Rotor shaft of a 3000 rpm servo motor. Stations run rearwards from the motor's mounting face.

- Coupling: Ø19 h6, from −35 to −5; key 6 × 6 × 25 centred at −19.5, 21.5 mm across shaft and key; M5 thread in the end.
- Rubbing seal, bore 20: −2 to 5.
- Bearing 20 × 47 × 14: 7 to 21. It locates the shaft both ways.
- Rotor core: 32 to 98. End rings of bore 22.00 are pressed on; sheets of bore 22.08 have an inward tongue 3.94 wide, reaching to radius 9.4. All slide on from the rear.
- Bearing 17 × 40 × 12: 105 to 117, free to float in its housing.
- Encoder hub, bore 8: from 123, held by an axial M3. The shaft may reach 141.
- Loads: 335 N sideways at −19.5, 167.5 N axial, 7.17 N m peak.
- 8,000 a year.

The side load bends the shaft by 335 × 33.5 = 11.2 N m at the front bearing, 14 MPa on Ø20. Plain C45 is ample. I turn it from both ends and grind the seats between centres so that they share one axis. A plain threaded mouth would carry a centre on its edge alone, so the hole in each end opens in a 60° countersink, Ø8 at the M5 and Ø5 at the M3. These are 2.6 and 1.7 mm deep, and the M3 keeps 7.3 mm of thread.

The diameters fall from a 26 mm collar towards each end, so every piece slides to its place. The collar stops the front bearing from behind, and a circlip groove, Ø19 × 1.3, holds it in front. The seal's track must be hardened against the lip, and a taper 1.4 mm long leads the lip on.

The core's seat is 22.04 mm: a press for the rings and a bonding gap for the sheets. Its 4 mm keyway runs out towards the rear, so the tongues can enter.

At peak torque the front key carries 7.17 / 0.0095 = 755 N. Over 19 × 3.5 mm of keyway side that is 11 MPa. The tail is 7.98 mm, with an M3 thread for the encoder hub.

CAD program (CadQuery, mm):

```python
"""Shaft."""

import cadquery as cq

SHAFT_D, SHAFT_OUT, KEY_W, KEY_L, KEY_AT, KEY_FLOOR = 19, 35, 6, 25, -19.5, 6  # key DIN 6885 A 6 x 6 x 25
KEYWAY_W = KEY_W - 0.02  # P9
FRONT_BEARING = (20, 47, 14)
FRONT_BEARING_AT = 7
REAR_BEARING = (17, 40, 12)
REAR_BEARING_AT = 105
SHAFT_CLIP = (19, 1.3)
STACK_AT, SHEET_T, SHEETS = 35, 0.5, 120
STACK = SHEETS * SHEET_T
CORE_SEAT = 22
CORE_KEY = 4
CORE_KEY_FLOOR = 9.2
RING_T = 3
HUB_AT = 123
TAIL_D = 8
SHAFT_END = 141
SHAFT_STEPS = ((-SHAFT_OUT, SHAFT_D - 0.01), (-5, FRONT_BEARING[0] + 0.01), (FRONT_BEARING_AT + FRONT_BEARING[2], 26), (STACK_AT - RING_T, CORE_SEAT + 0.04),
               (STACK_AT + STACK + RING_T, 21), (REAR_BEARING_AT, REAR_BEARING[0] + 0.01), (REAR_BEARING_AT + REAR_BEARING[2], 12), (HUB_AT, TAIL_D - 0.02))
NOSE_THREAD, TAIL_THREAD = (5, 22, 25, 8), (3, 9, 11, 5)  # size, thread depth, drilled depth, mouth of the 60 degree centre


def shaft_profile():
    """(radius, station) along the shaft, with a lead-in on each seat."""
    points, ends = [], [z for z, _ in SHAFT_STEPS[1:]] + [SHAFT_END]
    for step, ((start, d), end) in enumerate(zip(SHAFT_STEPS, ends)):
        r, lead = d / 2, 0.8 if step == 0 else 0.4
        if step == 1:  # a long taper guides the seal's lip on
            points += [(r, start + 1.4), (r, end)]
        else:
            points += [(r - lead, start), (r, start + lead), (r, end)] if step < 3 else [(r, start), (r, end - lead), (r - lead, end)]
    return points


shaft = (
    cq.Workplane("XZ")
    .polyline([(0, -SHAFT_OUT), *shaft_profile(), (0, SHAFT_END)])
    .close()
    .revolve(360, (0, 0), (0, 1))
)

clip_groove = (
    cq.Workplane("XY", origin=(0, 0, FRONT_BEARING_AT - SHAFT_CLIP[1]))
    .circle(11)
    .circle(SHAFT_CLIP[0] / 2)
    .extrude(SHAFT_CLIP[1])
)
shaft = shaft.cut(clip_groove)

for (size, thread, drilled, mouth), end, pitch in ((NOSE_THREAD, "<Z", 0.8), (TAIL_THREAD, ">Z", 0.5)):
    # the seats are ground between these centres
    shaft = shaft.faces(end).workplane(origin=(0, 0, 0)).cskHole(size, mouth, 60, depth=thread)
    shaft = shaft.faces(end).workplane(origin=(0, 0, 0)).hole(size - pitch, depth=drilled)

keyway = (
    cq.Workplane("YZ", origin=(KEY_FLOOR, 0, KEY_AT))
    .slot2D(KEY_L, KEYWAY_W, 90)
    .extrude(4)
)
core_keyway = (
    cq.Workplane("YZ", origin=(CORE_KEY_FLOOR, 0, (STACK_AT + REAR_BEARING_AT) / 2))
    .slot2D(REAR_BEARING_AT - STACK_AT + CORE_KEY, CORE_KEY, 90)
    .extrude(4)
)

result = shaft.cut(keyway).cut(core_keyway)
```
